Please design the link between J1 and J2 of a 6 kg six-axis arm, 300 a year. Datum: centre of J1's output face, x forward, z up.

- J1's output: 110 mm spigot, six M8 from below on a 90 mm circle (14° either side of 60°, 180° and 300°), 6 mm dowel 45 mm behind centre. The fixed case ends 6.5 mm lower.
- A fixed 30 mm tube on the axis ends 11.5 mm up. It needs a 30 x 42 x 7 seal, and above it a 34 mm hole for an insert that grips ten cables.
- J2's axis lies across, 30 forward and 93.5 up. Its reducer seats 66 mm to the right: 113 mm body, twelve M6 on 125. Its 80 mm square motor reaches 97 mm to the left.
- M32 conduit fitting on the right face, 73 back and 25.5 up.
- A 12 mm stop pin, 85 mm behind J1, ends 12.5 mm below the datum and takes 22 kN sideways.
- At each axis's zero a 4 mm gauge plate drops into a notch in both links. The notches lie straight ahead of J1's axis and of J2's.

Peak torques are 530 N m (J1) and 433 N m (J2).

Two bearing seats at right angles, with a motor and ten cables between them, call for a hollow body. At 300 a year that means a cored sand casting in A356, with the seats milled.

A drum 156 mm across at the reducer's face holds J2's motor. Its far end is open under a screwed cap, which gives access to the plugs. The drum runs into a neck that widens behind J1 into a box, where the cables turn toward the conduit fitting.

Walls are 7 mm. The neck's floor is 13 mm, and a raised pad leaves 17.5 mm of metal over J1's output for the M8 threads. Seal and cable insert lie one above the other on the axis.

The stop pin sits 37 mm deep in a boss of its own. With the blow 5 mm outside the hole, the mouth sees about 22,000/(12 x 37) x 4.8 = 240 MPa. That is past the casting's yield, so I expect it to mark in a run-away and want it tested.

The model, in build123d:

```python
"""Turret. z = 0 is the underside of the robot's base, so the brief's datum lies at z = 236.5."""

import math
from functools import cache
from typing import NamedTuple
from build123d import *

SHOULDER_OUT, SHOULDER_UP = 30, 330
STOCK = 2.5  # on cast faces that are machined
LEAD = 0.5  # chamfer at seats and spigots
TIGHT, SLIP = 0.03, 0.05  # a dowel's hole is reamed so much under its size where it is pressed, and over where it slips in
COARSE = {3: 0.5, 4: 0.7, 5: 0.8, 6: 1, 8: 1.25, 10: 1.5, 12: 1.75}
CLEARANCE = {3: 3.4, 4: 4.5, 5: 5.5, 6: 6.6, 8: 9, 10: 10.5, 12: 13.5}
DRILL_POINT = math.tan(math.radians(20)) / 2  # of a 140 degree drill, times its diameter


class Servo(NamedTuple):
    frame: float
    length: float
    flange: float
    pilot: float
    bolt_circle: float
    screw: int
    screws: int
    shaft: float
    shaft_length: float
    key: tuple  # width, from, to
    end_screw: int
    plug: tuple  # width, length, height
    grams: int


class Wave(NamedTuple):
    """A strain-wave unit on a crossed-roller bearing. Heights run from its back to its output face."""
    gear: float
    outer: float
    body: float
    length: float
    flange: tuple
    case: tuple  # bolt circle, count, thread
    output: float
    out: tuple
    back: tuple  # for the motor flange, or on the input hub
    grams: int
    servo: Servo = None  # its shaft goes into the wave generator; without one, the input is a hub
    adapter: float = 0  # thickness of the motor flange
    hub: float = 0
    hollow: float = 0
    flat: bool = False  # the short kind, which is open at its back


SERVO_750 = Servo(80, 132, 8, 70, 90, 6, 4, 19, 35, (6, 15, 27), 5, (20, 14, 12), 2900)
WAVE_32 = Wave(81, 138, 113, 62, (17, 32), (125, 12, 6), 80, (62, 8, 8), (102, 4, 5), 3200, SERVO_750, 14)
DOWEL_LENGTH = {4: 10, 6: 12}
OUTPUT_DOWELS = {"J1": (6, -45), "J2": (6, 31), "J3": (4, 23.5), "J4": (4, 23.5), "J5": (4, 19), "J6": (4, 13)}
NOTCH, NOTCH_DEPTH, NOTCH_REACH = 4, 2.5, 24
CYCLO_LENGTH = 57.5
CYCLO_FLANGE = (19, 31)
CYCLO_OUTPUT = 110
CYCLO_CASE = (170, 12, 8)
CYCLO_OUT_CIRCLE = 90
J1_TUBE_D = 30
J1_SEAL = (42, 7)
STOP_PIN = (12, 45, 8)
TURRET_INSERT = (34, 9, 2)
DECK = 198
SHOULDER_R = 78
SHOULDER_FACE = -66
SHOULDER_END = 134
TURRET_WALL = 7
SHOULDER_RING = 18
SHOULDER_END_R = 74.5
NECK_R, NECK_FOOT, NECK_TOP, NECK_BACK, NECK_PAD = 76, 232, 292, -102, (58, 254)
NECK_FLOOR, NECK_PAD_BLEND, CABLE_BOSS = 13, 5, (22, 260)  # the pad runs out past J1's pilot
PAD_Y, PAD_HALF, PAD_PROUD = (-58, -26), 21, 3
TURRET_GLAND = -73, 262
GLAND_THREAD = 32


def facing(normal, at=0.0, u=0.0, v=0.0):
    """The plane that looks along "+x", "-y" and so on, at that place on the axis. u and v move its origin along the other two axes, in their order."""
    k, sign = "xyz".index(normal[1]), 1 if normal[0] == "+" else -1
    origin, way = [u, v], [0, 0]
    origin.insert(k, at), way.insert(k, sign)
    return Plane(tuple(origin), (0, 1, 0) if k == 0 else (1, 0, 0), tuple(way))


def circle_of(pitch_circle, count, first=None):
    """Evenly spaced; the first lies half a pitch from the u axis unless an angle is given."""
    return [polar(pitch_circle / 2, (180 / count if first is None else first) + 360 * k / count) for k in range(count)]


def polar(radius, angle):
    return radius * math.cos(math.radians(angle)), radius * math.sin(math.radians(angle))


def box_of(u0, u1, v0, v1, radius=0):
    return [(u0, v0, radius), (u1, v0, radius), (u1, v1, radius), (u0, v1, radius)]


def path_of(corners):
    """Lines (start, end, None) and arcs (start, end, centre) round the corners (u, v) or (u, v, radius). A negative radius is a chamfer."""
    turns = []
    for before, here, after in zip(corners[-1:] + corners[:-1], corners, corners[1:] + corners[:1]):
        p, radius = Vector(*here[:2]), here[2] if len(here) > 2 else 0
        if radius:
            a, b = (Vector(*before[:2]) - p).normalized(), (Vector(*after[:2]) - p).normalized()
            half = math.acos(a.dot(b)) / 2
            reach = radius / math.tan(half) if radius > 0 else -radius
            turns.append((p + a * reach, p + b * reach, p + (a + b).normalized() * (radius / math.sin(half)) if radius > 0 else None))
        else:
            turns.append((p, p, None))
    path = []
    for turn, following in zip(turns, turns[1:] + turns[:1]):
        path += [piece for piece in (turn, (turn[1], following[0], None)) if (piece[1] - piece[0]).length > 1e-6]
    return path


def inset(corners, by):
    """The outline moved inward; outward, if by is negative."""
    turn = math.copysign(1, sum(a[0] * b[1] - b[0] * a[1] for a, b in zip(corners, corners[1:] + corners[:1])))
    moved = []
    for before, here, after in zip(corners[-1:] + corners[:-1], corners, corners[1:] + corners[:1]):
        p = Vector(*here[:2])
        a, b = (p - Vector(*before[:2])).normalized(), (Vector(*after[:2]) - p).normalized()
        p += Vector(-a.Y - b.Y, a.X + b.X) * (turn * by / (1 + a.dot(b)))
        moved.append((p.X, p.Y, max((here[2] if len(here) > 2 else 0) - by * turn * math.copysign(1, a.cross(b).Z), 0)))
    return moved


def sketch_of(corners, on=Plane.XY):
    edges = [Edge.make_line(a, b) if c is None else Edge.make_three_point_arc(a, c + ((a + b) / 2 - c).normalized() * (a - c).length, b) for a, b, c in path_of(corners)]
    with BuildSketch(on) as sketch:
        add(Face(Wire(edges)))
    return sketch.sketch


def prism(corners, on, height, mode=Mode.ADD, taper=0):
    extrude(sketch_of(corners, on), height, dir=on.z_dir, taper=taper, mode=mode)


def spin(profile, on=Plane.XY, mode=Mode.ADD):
    """Revolves the corners (radius, height) about the plane's normal."""
    revolve(sketch_of(profile, Plane(on.origin, on.x_dir, -on.y_dir)), Axis(on.origin, on.z_dir), mode=mode)


def ring(inner, outer, low, high, on=Plane.XY, mode=Mode.ADD):
    spin(box_of(inner / 2, outer / 2, low, high), on, mode)


def blend(part, bodies, radius):
    """Rounds the seams where the bodies meet."""
    skins = [body.shells()[0] for body in bodies]
    fillet([e for e in part.edges() if sum(skin.distance_to(e @ 0.37) < 1e-3 for skin in skins) > 1], radius)


def turned(profile, on=Plane.XY):
    with BuildPart() as piece:
        spin(profile, on)
    return piece.part


class Holes(NamedTuple):
    """A pattern of holes that go into the plane. depth is that of the full diameter, the thread or the reamed part."""
    on: Plane
    spots: list
    d: float
    depth: float
    kind: str = "plain"  # or "tap", "ream"
    head: tuple = ()  # a counterbore's diameter and depth
    sink: float = 0  # a countersink's diameter
    sunk: float = 0  # how far the plane lies under the metal round it
    flat: bool = False  # reamed right down to a flat floor

    @property
    def pilot(self):
        return round({"plain": self.d, "tap": self.d - COARSE.get(self.d, 0), "ream": round(self.d) - 0.2}[self.kind], 2)

    @property
    def drilled(self):
        return self.depth + {"plain": 0, "tap": 2 * COARSE.get(self.d, 0), "ream": 1}[self.kind]

    @property
    def tip(self):
        return self.depth if self.flat else self.drilled + self.pilot * DRILL_POINT

    def threads(self):
        return [{"male": False, "d": self.d, "pitch": COARSE[self.d], "from": list(self.on.from_local_coords((u, v, 0))), "to": list(self.on.from_local_coords((u, v, -self.depth)))} for u, v in self.spots]

    def places(self, lift=0.0):
        """Where the screws' heads bear, lift above the plane or the counterbore's floor."""
        return [self.on.location * Pos(u, v, lift - (self.head[1] if self.head else 0)) for u, v in self.spots]


class Seat(NamedTuple):
    """A flat-bottomed bore into the plane; one that fits is H7."""
    on: Plane
    d: float
    depth: float
    fit: bool = False
    lead: float = LEAD


def bolt_circle(on, pattern, depth, kind="plain", first=None, **words):
    """Tapped or clearance holes for a pattern (bolt circle, count, thread)."""
    pitch_circle, count, thread = pattern
    return Holes(on, circle_of(pitch_circle, count, first), thread if kind == "tap" else CLEARANCE[thread], depth, kind, **words)


def drill(*patterns):
    for h in patterns:
        mouth = [(h.head[0] / 2, 0), (h.head[0] / 2, -h.head[1]), (h.d / 2, -h.head[1])] if h.head else [(h.sink / 2, 0), (h.d / 2, (h.d - h.sink) / 2)] if h.sink else [(h.d / 2, 0)]
        below = [(h.pilot / 2, -h.depth), (h.pilot / 2, -h.drilled)] if h.kind != "plain" and not h.flat else []
        hole = turned([(0, 0), *mouth, (h.d / 2, -h.depth), *below, (0, -h.tip)])
        with Locations(*(h.on.location * Pos(u, v) for u, v in h.spots)):
            add(hole, mode=Mode.SUBTRACT)


def bore(*seats):
    for s in seats:
        mouth = [(s.d / 2 + s.lead, 0), (s.d / 2, -s.lead)] if s.lead else [(s.d / 2, 0)]
        spin([(0, 0), *mouth, (s.d / 2, -s.depth), (0, -s.depth)], s.on, Mode.SUBTRACT)


def dowel_hole(joint, on, fit, **words):
    """For the dowel of that joint's output. fit is -TIGHT or SLIP."""
    d, radius = OUTPUT_DOWELS[joint]
    return Holes(on, [(radius, 0)], d + fit, DOWEL_LENGTH[d] / 2 + 0.5, "ream", **words)


def zero_mark(face, radius, angle=0):
    """The plane of a notch in the rim of a face: its origin is the notch's root, and u points outward."""
    return Plane(face.location * Rot(0, 0, angle) * Pos(radius - NOTCH_DEPTH, 0))


def notch(*marks):
    for mark in marks:
        prism(box_of(0, NOTCH_REACH, -NOTCH / 2, NOTCH / 2, NOTCH / 2), mark.offset(-NOTCH), NOTCH + 1, Mode.SUBTRACT)


def face_off(*planes):
    """Takes away all that stands over each plane."""
    for plane in planes:
        prism(box_of(-600, 600, -600, 600), plane, 60, Mode.SUBTRACT)


THROUGH_BOLTS = [polar(CYCLO_OUT_CIRCLE / 2, post + side) for post in (60, 180, 300) for side in (-14, 14)]
CYCLO_Z = DECK - CYCLO_FLANGE[0]
J2_AXIS = facing("+y", 0, SHOULDER_OUT, SHOULDER_UP)
J2_FACE, J2_CAP_FACE, NECK_FACE = facing("-y", SHOULDER_FACE, SHOULDER_OUT, SHOULDER_UP), J2_AXIS.offset(SHOULDER_END), facing("-z", NECK_FOOT)
J1_OUTPUT = facing("-z", CYCLO_Z + CYCLO_LENGTH)
J1_PILOT = CYCLO_Z + CYCLO_LENGTH - NECK_FOOT
CAP_SCREW_INSET = 7


def cap_screws(radius):
    return 2 * (radius - CAP_SCREW_INSET), 4, 4


TURRET_SEATS = dict(j2=Seat(J2_FACE, WAVE_32.body, SHOULDER_RING + 2, True, 1), j1=Seat(NECK_FACE, CYCLO_OUTPUT, J1_PILOT, True),
                    seal=Seat(J1_OUTPUT, *J1_SEAL, True), cables=Seat(J1_OUTPUT.offset(-J1_SEAL[1]), TURRET_INSERT[0], CABLE_BOSS[1] - NECK_FOOT - J1_PILOT - J1_SEAL[1] + 1.5, lead=0),
                    gland=Seat(facing("-y", SHOULDER_FACE, *TURRET_GLAND), GLAND_THREAD, SHOULDER_RING + 1, lead=0))
TURRET_HOLES = dict(j2=bolt_circle(J2_FACE, WAVE_32.case, 12, "tap"), cap=bolt_circle(J2_CAP_FACE, cap_screws(SHOULDER_END_R), 10, "tap", first=0),
                    j1=Holes(J1_OUTPUT, THROUGH_BOLTS, 8, NECK_PAD[1] - CYCLO_Z - CYCLO_LENGTH + 2.5, "tap", sunk=J1_PILOT),
                    dowel=dowel_hole("J1", J1_OUTPUT, SLIP, sunk=J1_PILOT), stop=Holes(NECK_FACE, [(-CYCLO_CASE[0] / 2, 0)], STOP_PIN[0] - TIGHT, STOP_PIN[1] - STOP_PIN[2] + 0.5, "ream"))
TURRET_MARKS = dict(j1=zero_mark(NECK_FACE, NECK_R), j2=zero_mark(J2_FACE, SHOULDER_R))


def neck_outline():
    """Round in front; behind, it runs out to a box for the harness. Its sides lean in from x = SHOULDER_OUT, for draft."""
    front = [(*polar(NECK_R / math.cos(math.radians(22.5)), angle), NECK_R) for angle in (-22.5, 22.5)]
    return [*front, (SHOULDER_OUT + 10, NECK_R + 1.5, 20), (-50, NECK_R - 1, 50), (NECK_BACK, 30, 30), (NECK_BACK, SHOULDER_FACE - 24, 14), (SHOULDER_OUT - 12.5, SHOULDER_FACE - 24, 14)]


@cache
def turret_body():
    drum = turned([(0, SHOULDER_FACE - 50), (SHOULDER_R, SHOULDER_FACE - 50), (SHOULDER_R, 20, 900), (SHOULDER_END_R - 0.25, SHOULDER_END + 8), (0, SHOULDER_END + 8)], J2_AXIS.rotated((0, -90, 0)))
    with BuildPart() as neck:
        prism(neck_outline(), Plane.XY.offset(NECK_FOOT - 10), 100)
        split(bisect_by=Plane((NECK_BACK, 0, NECK_TOP), (0, 1, 0), (0.12, 0, -1)))
        fillet(neck.faces().sort_by(Axis.Z)[-1].edges(), 12)
    with BuildPart() as pad:
        ring(0, 2 * (SHOULDER_R + PAD_PROUD), SHOULDER_FACE, 0, J2_AXIS)
        prism(box_of(PAD_Y[0] - 3, PAD_Y[1] + 3, -PAD_HALF - 3, PAD_HALF + 3, 8), facing("+x", SHOULDER_OUT + SHOULDER_R - 8, 0, SHOULDER_UP), 12, Mode.INTERSECT, taper=18)
    with BuildPart() as turret:
        add([drum, neck.part])
        blend(turret, [drum, neck.part], 6)
        add(pad.part)
    return turret.part


@cache
def turret_room():
    inner, seat, mouth, front = SHOULDER_R - TURRET_WALL, WAVE_32.body / 2 - STOCK, SHOULDER_END_R - 14, SHOULDER_FACE + SHOULDER_RING
    with BuildPart() as neck:
        prism(inset(neck_outline(), TURRET_WALL), Plane.XY.offset(NECK_FOOT + NECK_FLOOR), NECK_TOP - TURRET_WALL - NECK_FOOT - NECK_FLOOR)
        fillet(neck.faces().filter_by(Plane.XY).edges(), 4)
        spin([(0, NECK_FOOT), (NECK_PAD[0] + 1, NECK_FOOT), (NECK_PAD[0], NECK_PAD[1], 3), (0, NECK_PAD[1])], mode=Mode.SUBTRACT)
        fillet(neck.faces().filter_by(Plane.XY).sort_by(Axis.Z)[0].inner_wires()[0].edges(), NECK_PAD_BLEND)
        split(bisect_by=facing("+y", front + 0.5))
    with BuildPart() as room:
        spin([(0, SHOULDER_FACE - 8), (seat, SHOULDER_FACE - 8), (seat, front), (inner, front, 6), (inner, 20), (SHOULDER_END_R - TURRET_WALL + 0.5, SHOULDER_END - 22, 8), (mouth, SHOULDER_END - 12, 4),
              (mouth, SHOULDER_END + 8), (0, SHOULDER_END + 8)], J2_AXIS.rotated((0, -90, 0)))
        add(neck.part)
        spin([(0, NECK_FOOT), (CABLE_BOSS[0] + 5, NECK_FOOT), (CABLE_BOSS[0] + 5, NECK_PAD[1]), (CABLE_BOSS[0] + 0.5, NECK_PAD[1], 3), (*CABLE_BOSS, 1), (0, CABLE_BOSS[1])], mode=Mode.SUBTRACT)
        spin([(0, NECK_FOOT + NECK_FLOOR), (J1_TUBE_D / 2 - 1, NECK_FOOT + NECK_FLOOR, 3), (J1_TUBE_D / 2, CABLE_BOSS[1] + 1), (0, CABLE_BOSS[1] + 1)])
        spin([(0, 0), (14, 0), (12, STOP_PIN[1], 4), (0, STOP_PIN[1])], facing("+z", NECK_FOOT, -CYCLO_CASE[0] / 2), Mode.SUBTRACT)  # the stop pin's boss
    return room.part


with BuildPart() as turret:
    add(turret_body())
    add(turret_room(), mode=Mode.SUBTRACT)
    face_off(J2_FACE, J2_CAP_FACE, NECK_FACE)
    bore(*TURRET_SEATS.values())
    drill(*TURRET_HOLES.values())
    notch(*TURRET_MARKS.values())

result = turret.part
```
